This part joins two towers on the back of a support vest and holds the ends of two release cables.

- Datum: midway between the two arm axes, on the towers' outer faces. X runs across, Y up, Z outwards.
- The towers' inner edges stand at X ±25. Each offers a flat face from Y 22 up to 53, bounded outside by a slope from (60, 25) to (36, 53). They can be tapped.
- Each cable's wire runs straight down at X ±13, Z 4.5, to a latch below.
- Each housing ends in an M6 adjuster with 24 mm of thread and a 3 mm locknut, set from above.
- The arms turn about (±67, 0); stay 30 mm away from those axes.
- A hard pull on a ring pushes its housing down with 150 N.
- Outdoor use, 300 a year.

Two cables need a firm stop over the gap between the towers, and the towers need a tie. One milled piece of 6061 does both.

A bar 15 mm deep crosses the gap, with an M6 hole down through it at X ±13. That leaves 9 mm of the adjuster's thread for the locknut and for setting. The bar is 10 mm thick, because a 6 mm hole centred 4.5 mm up needs metal on both sides; 1.5 mm remains under it and 2.5 over most of it.

Two feet run down onto the towers, thinned to 6 mm, with two M4 screws in each. Their lower edges stay 31 mm or more from the arm axes.

At a cable hole, 150 N × 19 mm = 2.9 N·m acts on 4 mm of metal, 13 deep: about 25 MPa, which 6061 carries easily.

CAD program (CadQuery, mm):

```python
"""Bridge."""

import cadquery as cq

CAM = 8
CAM_GAP = 0.5
BRIDGE_SCREWS = [(46, 29), (32, 44)]
WIRE_X = 13
BRIDGE_TOP = 66
BRIDGE_BAR = 51
CLEAR = {3: 3.4, 4: 4.5, 5: 5.5, 6: 6.6}
BOTH = (-1, 1)


def flipped(points, side=-1):
    return [(side * x, y) for x, y in points]


def symmetric(points):
    """A right half, completed by its mirror image."""
    return points + flipped(points)[::-1]


outline = symmetric([(21, BRIDGE_BAR), (26, 44), (26, 22), (43, 22), (56, 31), (24, BRIDGE_TOP)])

bridge = cq.Workplane("XY").polyline(outline).close().extrude(10)
bridge = bridge.edges("|Z").filter(lambda e: abs(e.Center().x) > 25).fillet(2)
bridge = bridge.edges("|Z").filter(lambda e: abs(e.Center().x) < 22).fillet(3.1)
bridge = bridge.edges("|Z and >Y").fillet(4)
bridge = bridge.faces(">Z").edges().chamfer(1)

bridge = bridge.cut(
    cq.Workplane("XY", origin=(-70, 0, 6)).box(140, BRIDGE_BAR + 2, 4, centered=False)
)

screw_holes = (
    cq.Workplane("XY")
    .pushPoints(BRIDGE_SCREWS + flipped(BRIDGE_SCREWS))
    .circle(CLEAR[4] / 2)
    .extrude(6)
)
wire_holes = (
    cq.Workplane("XZ", origin=(0, BRIDGE_TOP, 0))
    .pushPoints([(side * WIRE_X, CAM_GAP + CAM / 2) for side in BOTH])
    .circle(6 / 2)
    .extrude(BRIDGE_TOP - BRIDGE_BAR)
)

result = bridge.cut(screw_holes).cut(wire_holes)
```
